A gripper hangs 116 mm below its wrist flange on this single member, which must also keep the hand from turning.

- Upper and lower faces are 116 mm apart. Each has a square socket 5 mm deep, 8.04 mm across flats, with corner radii of 1.82 mm and one of 3.02 mm.
- A slit clamp with a 10 mm bore and 10 mm high stands on each face.
- An M6 countersunk screw enters each end along the axis, 10.3 mm deep at the top and 15.8 mm at the bottom. The bottom screw's thread may run out over its first 3 mm inside this part.
- The part must fit either end up.
- Knock: 200 N sideways, 175 mm below the upper face and 73.5 mm off the axis, without yielding. Each clamp alone holds about 9 N m of twist.
- Dry indoor use; 100 needed a year.

Bending governs. At the upper clamp's mouth the lever is 165 mm, so the moment is 33 N m. With 9.96 mm outside and a 6 mm thread inside, the section modulus is 84 mm³ and the stress 392 MPa. I buy ground stainless 420 bar already tempered to 600 MPa yield, so nothing distorts after machining.

The length is 126 mm: 116 plus two sockets. Both ends are turned to 9.96 mm to slip into the clamps, tapped M6 for 18 mm, then milled square.

The knock's 14.7 N m of twist exceeds one clamp's 9, so the 8 mm squares share it. They are 5.5 mm long in 5 mm sockets, so the end face seats and not the shoulder. One 3 mm corner sets the angle.

A 6.1 mm relief, 3 mm deep, clears the screw's run-out. It leaves 0.95 mm of steel at the flats, the thinnest place. Both ends are alike.

The part in CadQuery (millimetres):

```python
"""Rod; z = 0 is its lower end, 5 mm below the lower face."""

import cadquery as cq

LEAD = 0.3  # lead-in on the rod's squares
SCREWS = {3: (5.5, 3, 2.5, 0.5, 3.4), 4: (7, 4, 3, 0.7, 4.5), 5: (8.5, 5, 4, 0.8, 5.5), 6: (10, 6, 5, 1, 6.6)}
PITCH = {d: row[3] for d, row in SCREWS.items()}
ROD_D, ROD_FREE = 10, 116
ROD_SEAT = 5  # depth of the square sockets in plate and flange
ROD_L = ROD_FREE + 2 * ROD_SEAT
ROD_END_D, ROD_END_L = 9.96, 16  # slip fit in the supports' bores
SQUARE_AF, SQUARE_L = 8, ROD_SEAT + 0.5  # each end's square centres the rod and sets the hand's angle to the wrist flange; it bears 9 N m beside its clamp's 9
SQUARE_R, SQUARE_KEY_R = 1.8, 3  # one corner is rounder, so it fits one way only
ROD_THREAD = 18
ROD_RELIEF_D, ROD_RELIEF = 6.1, 3 * PITCH[6]  # clears the thread's run-out under the ISO 10642 head; at both ends, so the rod fits either way up


def drilled(d, depth):
    """The room of a blind hole below z = 0, with the drill's point."""
    return (
        cq.Workplane("XZ")
        .polyline([(0, 0), (0, -depth - 0.3 * d), (d / 2, -depth), (d / 2, 0)])
        .close()
        .revolve(360, (0, 0), (0, 1))
    )


def tapped(d, thread):
    """The room of a blind tapped hole below z = 0: the thread, and its core hole two pitches deeper."""
    core = drilled(d - PITCH[d], thread + 2 * PITCH[d])
    return core.union(cq.Workplane("XY").circle(d / 2).extrude(-thread))


rod = (
    cq.Workplane("XY")
    .rect(SQUARE_AF, SQUARE_AF)
    .extrude(ROD_L)
    .edges(">XY")
    .fillet(SQUARE_KEY_R)
    .edges("|Z and (<X or <Y)")
    .fillet(SQUARE_R)
    .faces("|Z")
    .edges()
    .chamfer(LEAD)
)

middle = cq.Workplane("XY", origin=(0, 0, ROD_L / 2))
rod = rod.union(middle.cylinder(ROD_L - 2 * SQUARE_L, ROD_END_D / 2))
rod = rod.union(middle.cylinder(ROD_L - 2 * ROD_END_L, ROD_D / 2))

for room in (tapped(6, ROD_THREAD), drilled(ROD_RELIEF_D, ROD_RELIEF)):
    rod = rod.cut(room.rotate((0, 0, 0), (1, 0, 0), 180))
    rod = rod.cut(room.translate((0, 0, ROD_L)))

result = rod
```
